Design a reception robot's upper deck, which carries its mast. Datum: robot axis, y rearward.

It stands on four M5 posts at (±125, −55) and (±130, 100). The mast, 80 x 40, sits at (0, 30): M8 bolts at x ±20, M5 feet at (±20, −17) and (±20, 77). It brings 50 N m fore-aft.

Motor driver: M4 at (±50, −110 ±30). Two 60 mm fans at (±135, 22), M4 at ±25, drawing from below. Battery straps: M5 at (±62, 76). The pack, 220 x 85 at (0, 134.5), leaves up and rearward. Grommets of 36 mm at (±75, −30) and (±75, 25). Three sensors at 0 and ±30° look down beyond radius 208, 40 wide; M4 at radius 195, ±13.

A cover with a 450 mm hole lifts off over it; behind, a skirt closes in to 217. 150 a year.

Everything bolts to one plane, so a flat plate will do: 5 mm 5052 aluminium, laser cut, with the threads drilled and tapped in a jig, then powder coated with the threads plugged.

The outline is a circle of radius 222, which passes the 450 mm hole with 3 mm to spare. A second circle, set 12 mm forward, trims the back to 210, inside the skirt.

The pack's opening is 226 mm wide, 3 mm of play a side, and runs out through the rear edge: its rear corners would come at y = 180, where the outline lies at 179, so no rim could close it. The pack is lifted clear of the deck before it moves back. Three notches 42 mm wide clear the sensors' view. Slots under each fan let air in and keep metal between them.

The mast's 50 N m reach the posts as 50 / 0.155 = 323 N on each pair. At the mast's front face that bends the plate with 323 x 65 mm = 21 N m. Even a strip 100 mm wide would see only 50 MPa, against a yield near 190.

The part in CadQuery (millimetres):

```python
"""Upper deck."""

import cadquery as cq

CLEAR = {2.2: 2.5, 3: 3.4, 4: 4.5, 5: 5.5, 6: 6.6, 8: 9}  # clearance holes


def pair(x, y=0):
    return [(x, y), (-x, y)]


def four(x, y, at=(0, 0)):
    return [(at[0] + i * x, at[1] + j * y) for j in (-1, 1) for i in (1, -1)]


DECK_T = 5
UPPER_DECK_R = 222
UPPER_DECK_SHIFT = 12
SHORT_POSTS = pair(125, -55) + pair(130, 100)
LOOKOUT_TURNS = (0, 30, -30)
LOOKOUT_W = 40
LOOKOUT_SCREWS = pair(13, -195)
LOOKOUT_NOTCH_R = 208
BATTERY = (220, 85, 120)
BATTERY_Y = 134.5
BAY_PLAY = 3
STRAP_SCREWS = pair(62, 76)
DRIVER_AT = (0, -110)
DRIVER_SCREWS = four(50, 30)
TRUNKS = pair(75, -30) + pair(75, 25)
TRUNK_D = 36
COLUMN = (80, 40)
COLUMN_Y = 30
COLUMN_CORES = pair(20)
BRACKET_FOOT_HOLE = 27
FANS = pair(135, 22)
FAN_SCREWS = four(25, 25)
COLUMN_BOLTS = [(x, y + COLUMN_Y) for x, y in COLUMN_CORES]


def moved_by(places, at):
    return [(x + at[0], y + at[1]) for x, y in places]


def pad(w, h, r, at):
    """Rectangular pocket through the deck, with corners of radius r."""
    return (
        cq.Workplane("XY")
        .box(w, h, DECK_T, centered=(True, True, False))
        .edges("|Z")
        .fillet(r)
        .translate((at[0], at[1], 0))
    )


BAY = (BATTERY[0] + 2 * BAY_PLAY, BATTERY[1] + 2 * BAY_PLAY)
BRACKET_BOLTS = four(COLUMN_CORES[0][0], COLUMN[1] / 2 + BRACKET_FOOT_HOLE, (0, COLUMN_Y))
UPPER_DECK_TAPS = {5: BRACKET_BOLTS + STRAP_SCREWS,
                   4: moved_by(DRIVER_SCREWS, DRIVER_AT) + [p for at in FANS for p in moved_by(FAN_SCREWS, at)]}

# its back follows the skirt, and the cover lifts off over it
skirt = cq.Workplane("XY").center(0, -UPPER_DECK_SHIFT).circle(UPPER_DECK_R).extrude(DECK_T)
deck = (
    cq.Workplane("XY")
    .circle(UPPER_DECK_R)
    .extrude(DECK_T)
    .intersect(skirt)
    .cut(pad(BAY[0], 2 * BAY[1], 5, (0, BATTERY_Y + BAY[1] / 2)))
    .pushPoints(TRUNKS)
    .circle(TRUNK_D / 2)
    .cutBlind(DECK_T)
)

# notches for the drop sensors, with their screws
notch = pad(LOOKOUT_W + 2, 40, 3, (0, -LOOKOUT_NOTCH_R - 20))
screws = cq.Workplane("XY").pushPoints(LOOKOUT_SCREWS).circle(4 / 2).extrude(DECK_T)
for turn in LOOKOUT_TURNS:
    for tool in (notch, screws):
        deck = deck.cut(tool.rotate((0, 0, 0), (0, 0, 1), turn))

for length, y in ((54, 0), (50, 11), (50, -11), (32, 22), (32, -22)):  # air inlets
    deck = deck.pushPoints(moved_by(FANS, (0, y))).slot2D(length, 7).cutBlind(DECK_T)

deck = deck.pushPoints(SHORT_POSTS).circle(CLEAR[5] / 2).cutBlind(DECK_T)
deck = deck.pushPoints(COLUMN_BOLTS).circle(CLEAR[8] / 2).cutBlind(DECK_T)
for d, at in UPPER_DECK_TAPS.items():
    deck = deck.pushPoints(at).circle(d / 2).cutBlind(DECK_T)

result = deck
```
